- The coloured outer skin of a toy camera buggy, and the only piece that changes between colours.
- Datum: x from the car's middle, y forward from the battery bay's middle, z up from the ground.
- It fits over a black inner cab: smooth, rounded, roof at z 101, widest near the sills at about x ±46.
- The cab offers one 2.3 x 6 screw from below at (0, 64), its 1.3 mm flange topping out at z 82.2. That flange is the floor of a round well, 5.2 mm across and open at the top.
- A camera stands on the roof. Its two 2.3 mm screws pass up through cab and skin at (±10, -3), and its leads through a 13.5 x 4 slot at (0, -4).
- A 20 mm speaker faces up under the roof at (0, -24).
- A 3.6 mm frame tube runs along each side, its middle at z 44 from y -35 to 31, and arches to z 74 over the front tyres at y 67 to 80.
- Rolls onto its roof: up to 49 N.
- 50,000 a year.

Since only the colour changes, this part should carry nothing else. I make it a 1.2 mm ABS skin that follows the cab with a 0.15 mm gap. In a roll the roof bends onto the cab at once, so it can stay thin. Only the raised bonnet stands clear, 3 to 5 mm above the cab. There a post and the bonnet's own rounded edges must carry a blow, and the 1.7 mm bars between its vents are the weak spot. ABS takes a clean coloured surface straight from the mould.

Windows, front and rear screens and lamps are plain openings. The black cab behind them looks like dark glass, and no clear part is needed. In the mould the two halves shut off on each other there.

The lower edge runs at z 42.5 along the sides, which hides all but the lowest 0.3 mm of the frame tube, and climbs to z 78.3 over the front tyres' arch.

The camera's screws clamp the roof, so the skin needs just one fixing of its own: a 4.6 mm post under the raised bonnet, with a pilot from z 82.2. No screw shows outside. Five slots, 2 wide, let the speaker out. Small dummy rivets on the sides need slides.

CAD program (FreeCAD, mm):

```python
"""Body."""

from math import atan2, radians, sin, tan
import FreeCAD as App
import Part
from FreeCAD import Vector

SKIN = 1.2
DRAFT = 1.0
PILOT = 1.8
CLEAR = 2.5
CAB_R, BODY_GAP, ROOF_Z = 4, 0.15, 97
HULL = [(20, -93.5, 30), (30.5, -86, 30), (34, -72, 30), (36.6, -40, 30), (37.2, 44, 30), (36.4, 80, 30), (28.4, 99, 30), (19, 109, 30),
        (17, -89, 72), (27, -83, 73), (30, -69, 74), (32.6, -40, 74), (33.6, 42, 77), (33.3, 78, 78), (25.7, 96.5, 69), (17, 106, 65.5),
        (15, -80, 79), (25, -62, 79), (26, -36, 79), (22, 42, 81), (19, 76, 81), (13, 98, 73)]
SIDE_POD = [(36.5, -43, 30), (43.4, -35.5, 30), (43.4, 31.5, 30), (38.4, 46, 30), (41.2, -33, 54), (41.2, 28, 54), (30.5, -37, 66), (31.5, 38, 63)]
CABIN = [(27, -76, 62), (31, -36, 62), (31, 24, 62), (25, 78, 62), (18, -36, ROOF_Z), (18, 14, ROOF_Z)]
BONNET = [(14, 40, 68), (11, 92, 66), (9, 46, 85.5), (7, 80, 83.5)]
BODY_EDGE = [(-64, 110), (-64, 78), (-52, 66), (-35.5, 42.5), (31.5, 42.5), (40, 54), (65, 78.3), (81.5, 78.3), (100.5, 67.3), (120, 67.3)]
SIDE_WINDOWS = [[(-8, 86.2), (28, 87), (12, 96), (-8, 96)], [(-45, 86), (-13, 86.2), (-13, 96), (-35, 96)]]
SCREEN, REAR_SCREEN, LAMP = [(16, 21), (21, 42)], [(19, -55), (15, -42)], [(12.5, 98), (21, 93.5), (22.5, 96), (17.5, 103), (12.5, 104)]
RIVETS, RIVET_Z, BONNET_SCREW, BONNET_SEAT = (-29, 26), 46, (0, 64), 82.2
CAB_TOP, BODY_TOP = ROOF_Z + CAB_R, ROOF_Z + CAB_R + BODY_GAP + SKIN
CAMERA_SCREW = (10, -3)
LEAD_SLOT = (13.5, 4, -4)
SPEAKER_Y = -24


def both(*spots):
    """Each spot and its mirror image across the car."""
    return [(side * s[0], *s[1:]) for s in spots for side in (1, -1)]


def whole(half):
    return [*half, *[(-p[0], *p[1:]) for p in reversed(half)]]


def outline(points, radius=0):
    """A flat polygon, with its corners rounded to the radius."""
    points = [Vector(x, y, 0) for x, y in points]
    if not radius:
        return Part.Face(Part.makePolygon([*points, points[0]]))
    corners = []
    for i, p in enumerate(points):
        before = (points[i - 1] - p).normalize()
        after = (points[(i + 1) % len(points)] - p).normalize()
        half = before.getAngle(after) / 2
        reach = radius / tan(half)
        middle = p + (before + after).normalize() * (radius / sin(half) - radius)
        corners.append((p + before * reach, middle, p + after * reach))
    edges = []
    for i, corner in enumerate(corners):
        edges.append(Part.LineSegment(corners[i - 1][2], corner[0]).toShape())
        edges.append(Part.Arc(*corner).toShape())
    return Part.Face(Part.Wire(edges))


def centred(size, at=(0, 0), radius=0):
    x, y = size[0] / 2, size[1] / 2
    return outline([(at[0] - x, at[1] - y), (at[0] + x, at[1] - y), (at[0] + x, at[1] + y), (at[0] - x, at[1] + y)], radius)


def obround(a, b, width):
    a, b = Vector(*a, 0), Vector(*b, 0)
    along = (b - a).normalize() * (width / 2)
    side = Vector(-along.y, along.x, 0)
    return Part.Face(Part.Wire([
        Part.LineSegment(a - side, b - side).toShape(),
        Part.Arc(b - side, b + along, b + side).toShape(),
        Part.LineSegment(b + side, a + side).toShape(),
        Part.Arc(a + side, a - along, a - side).toShape(),
    ]))


def pad(faces, z0, z1, on=App.Placement()):
    """Extrudes each face from z0 to z1 of a plane."""
    solids = [f.translated(Vector(0, 0, z0)).extrude(Vector(0, 0, z1 - z0)) for f in faces]
    return [s.transformed(on.toMatrix()) for s in solids]


def pilot(spot, z0, z1, d=PILOT):
    """A screw's hole with a lead-in at z0. It tapers about its size."""
    lead = 0.3
    taper = (z1 - z0) / 2 * tan(radians(0.55))
    return [Part.makeCone(d / 2 + 0.25, d / 2 + taper, lead, Vector(*spot, z0)),
            Part.makeCone(d / 2 + taper, d / 2 - taper, z1 - z0 - lead, Vector(*spot, z0 + lead))]


ACROSS = App.Placement(Vector(), App.Rotation(Vector(1, 1, 1), 120))  # sketches in (y, z), extruded along x


def convex_hull(spots):
    """The convex polyhedron around the spots."""
    points = [Vector(*s) for s in spots]
    count = len(points)
    faces, seen = [], set()
    for i in range(count):
        for j in range(i + 1, count):
            for k in range(j + 1, count):
                normal = (points[j] - points[i]).cross(points[k] - points[i])
                if normal.Length < 1e-9:
                    continue
                normal.normalize()
                heights = [(p - points[i]).dot(normal) for p in points]
                if max(heights) > 1e-6:
                    if min(heights) < -1e-6:
                        continue
                    normal = normal * -1
                flat = tuple(n for n, h in enumerate(heights) if abs(h) < 1e-6)
                if flat in seen:
                    continue
                seen.add(flat)
                ring = [points[n] for n in flat]
                centre = sum(ring, Vector()) * (1 / len(ring))
                u = (ring[0] - centre).normalize()
                v = normal.cross(u)
                ring.sort(key=lambda p: atan2((p - centre).dot(v), (p - centre).dot(u)))
                faces.append(Part.Face(Part.makePolygon([*ring, ring[0]])))
    return Part.makeSolid(Part.makeShell(faces))


def smooth_hull(corners, radius):
    """The smooth hull of a half's corner points and their mirror images."""
    hull = convex_hull(both(*corners))
    return Part.makeSolid(hull.makeOffsetShape(radius, 1e-4, inter=True, join=0))


def cab_form(radius):
    form = smooth_hull(HULL, radius)
    for corners in (SIDE_POD, CABIN, BONNET):
        form = form.fuse(smooth_hull(corners, radius)).removeSplitter()
    return form


def roof_openings(z0, z1):
    """Camera screws, the slot for its leads, and the speaker's grille."""
    holes = [Part.makeCylinder(CLEAR / 2, z1 - z0, Vector(*s, z0)) for s in both(CAMERA_SCREW)]
    slots = [obround((x, SPEAKER_Y - reach), (x, SPEAKER_Y + reach), 2) for x, reach in ((0, 7), *both((3.3, 6.2), (6.6, 3.4)))]
    return holes + pad([centred(LEAD_SLOT[:2], (0, LEAD_SLOT[2]), 1), *slots], z0, z1)


inner = CAB_R + BODY_GAP
post_height = ROOF_Z - BONNET_SEAT
bonnet_post = Part.makeCone(2.3, 2.3 + post_height * tan(radians(DRAFT)), post_height, Vector(*BONNET_SCREW, BONNET_SEAT))
bonnet_post = bonnet_post.common(smooth_hull(BONNET, inner + SKIN / 2))

body = cab_form(inner + SKIN)
for side in (1, -1):
    for y in RIVETS:
        rivet = Part.makeCone(1.7, 1.7 - 1.5 * tan(radians(25)), 1.5, Vector(side * 46.5, y, RIVET_Z), Vector(side, 0, 0))
        body = body.fuse(rivet)
body = body.cut(cab_form(inner))
body = body.cut(pad([outline([*BODY_EDGE, (120, 0), (-120, 0), (-120, 110)])], -60, 60, ACROSS))
body = body.cut(pad([outline(w, 2) for w in SIDE_WINDOWS], -60, 60, ACROSS))
body = body.cut(pad([outline(whole(SCREEN), 2.5), outline(whole(REAR_SCREEN), 2.5),
                     *[outline([(s * x, y) for x, y in LAMP], 0.8) for s in (1, -1)]], 62.5, 110))
body = body.cut(pad([obround((-4.5, y), (4.5, y), 1.8) for y in (71, 74.5, 78)], 70, 110))  # bonnet vents
body = body.fuse(bonnet_post).removeSplitter()
body = body.cut(roof_openings(CAB_TOP - 1, BODY_TOP + 1))
body = body.cut(pilot(BONNET_SCREW, BONNET_SEAT, BONNET_SEAT + 6))

result = body.removeSplitter()
Part.show(result)
```
